- Keeps the outer rings of two ball bearings apart in a robot's neck, where the head turns.
- Bearings: 25 x 37 x 7, on one upright axis, in a housing bored 37.
- A separate sleeve, 28.5 outside and 13 long, sits between the inner rings and turns with the spindle.
- The bearings must get no preload from the two sleeves.
- This part stands still. It must touch neither the inner sleeve nor the inner rings.
- Load: the clamping of the outer rings between housing and base plate, and a head and neck of about 1.4 kg together.
- It drops in by hand during assembly. Clean and dry; three a year.

Length is what matters. It is 13 mm, equal to the inner sleeve, so when both sets of rings are pushed together neither bearing is loaded against the other. The two should be faced to the same length.

It is turned from 6061 tube, which leaves little to cut away and gives square ends.

The outside is 36.8 mm, 0.1 mm clear of the housing all round, so it drops in and leaves the locating to the bearings. The bore is 33 mm. That gives a 1.9 mm wall, which presses on the outer rings only and leaves 2.25 mm to the turning sleeve inside. All edges have a 0.3 mm chamfer, so no burr can hold a ring off its face.

The part in FreeCAD (millimetres):

```python
"""Pan sleeve."""

import FreeCAD as App
import Part
from FreeCAD import Vector

PAN_BEARING = (25, 37, 7)
PAN_SLEEVE = 13


def ring_section(inner, outer, length, edge=0.3):
    ri, ro = inner / 2, outer / 2
    points = [
        Vector(ri, 0, edge),
        Vector(ri + edge, 0, 0),
        Vector(ro - edge, 0, 0),
        Vector(ro, 0, edge),
        Vector(ro, 0, length - edge),
        Vector(ro - edge, 0, length),
        Vector(ri + edge, 0, length),
        Vector(ri, 0, length - edge),
    ]
    return Part.Face(Part.makePolygon(points + points[:1]))


inner = PAN_BEARING[1] - 4
outer = PAN_BEARING[1] - 0.2
length = PAN_SLEEVE

tube = ring_section(inner, outer, length).revolve(Vector(0, 0, 0), Vector(0, 0, 1), 360)

result = tube
Part.show(result)
```
